Job: connect one supply lead to the four coils of a motor phase. Three identical links lie in one stack, each turned 30° from the next, so 90,000 a year.

From the motor axis, angles anticlockwise:
- Coil wires: 0.3 mm, parallel to the axis, 31.5 mm out along lines at 15, 105, 195 and 285°, then 2.6 mm sideways, anticlockwise. They already stand when the link goes on and are pulled in from outside.
- Locating pegs: Ø1.2 at radius 31.5, at 30 and 210°.
- Supply lead: welded on at radius 31.5, at 120°.
- Paper rings, Ø45 to Ø60 and 0.5 thick, separate the links. Keep at least 4 mm round their inner edge from link to link.

Current is 2 A, with 5 A peaks. The works has few hands for wire joints, so no soldering.

A flat copper part in this number is a stamping: 0.36 mm ETP strip.

The body is a ring, Ø49 to Ø53. Its section is 2 × 0.36 = 0.72 mm², so even if all 2 A went one way round it would carry 2.8 A/mm². The Ø49 bore lies 2 mm outside the paper's inner edge. The path from link to link there is 2 + 0.5 + 2 = 4.5 mm.

Four arms, 2 mm wide, end in open forks. Each slot is 0.4 mm wide, and its mouth flares to about 1 mm to lead the wire in from outside. The wire's bare copper is 0.3 mm, but with its enamel it measures about 0.33 to 0.36 mm, so it would jam in a 0.3 mm slot; 0.4 mm leaves it at least 0.04 mm of play. The prongs are then pinched hot onto the wire, which burns off the enamel and replaces soldering.

Two 2.8 mm lugs have Ø1.4 holes, an easy fit on the Ø1.2 pegs. A third arm of the same width, without a hole, is the weld tab for the lead.

CAD program (build123d, mm):

```python
"""Phase link."""

from math import cos, radians, sin
from build123d import *

TEETH = 12
LEAD_R = 31.5
LEAD_SIDE = 2.6
PEG_D = 1.2
LINK_T = 0.36
LINK_IN = 49
LINK_OUT = 53
TAB_W = 2.8
FORK_W = 2
FORK_L = 1.4
FEED_ANGLE = 120
PHASE_LUGS = (30, 210)
FORK_SLOT = 0.4  # the 0.3 wire measures up to 0.36 over its enamel
TOOTH_STEP = 360 / TEETH


def polar(r, angle):
    return r * cos(radians(angle)), r * sin(radians(angle))


coils = TEETH // 3
side = LEAD_SIDE
lugs = PHASE_LUGS
feeds = (FEED_ANGLE,)

forks = [at * Pos(0, side) for at in PolarLocations(LEAD_R, coils, TOOTH_STEP / 2).local_locations]
arm = LEAD_R + FORK_L - LINK_IN / 2
with BuildPart() as link:
    with BuildSketch() as flat:
        Circle(LINK_OUT / 2)
        for places, width in ((forks, FORK_W), ([Rot(0, 0, a) * Pos(LEAD_R, 0) for a in (*lugs, *feeds)], TAB_W)):
            with Locations(places), Locations((FORK_L - arm / 2, 0)):
                RectangleRounded(arm, width, 0.25)
        fillet([v for v in flat.vertices() if abs(Vector(v).length - LINK_OUT / 2) < 0.01 and abs(v.Y) > 0.01], 0.5)
        Circle(LINK_IN / 2, mode=Mode.SUBTRACT)
        with Locations([polar(LEAD_R, a) for a in lugs]):
            Circle(PEG_D / 2 + 0.1, mode=Mode.SUBTRACT)
        with Locations(forks):
            SlotCenterPoint((FORK_L, 0), (0, 0), FORK_SLOT, mode=Mode.SUBTRACT)
            Polygon((FORK_L - 0.8, 0), (FORK_L + 0.2, -0.6), (FORK_L + 0.2, 0.6), align=None, mode=Mode.SUBTRACT)
    extrude(amount=LINK_T)

result = link.part
```
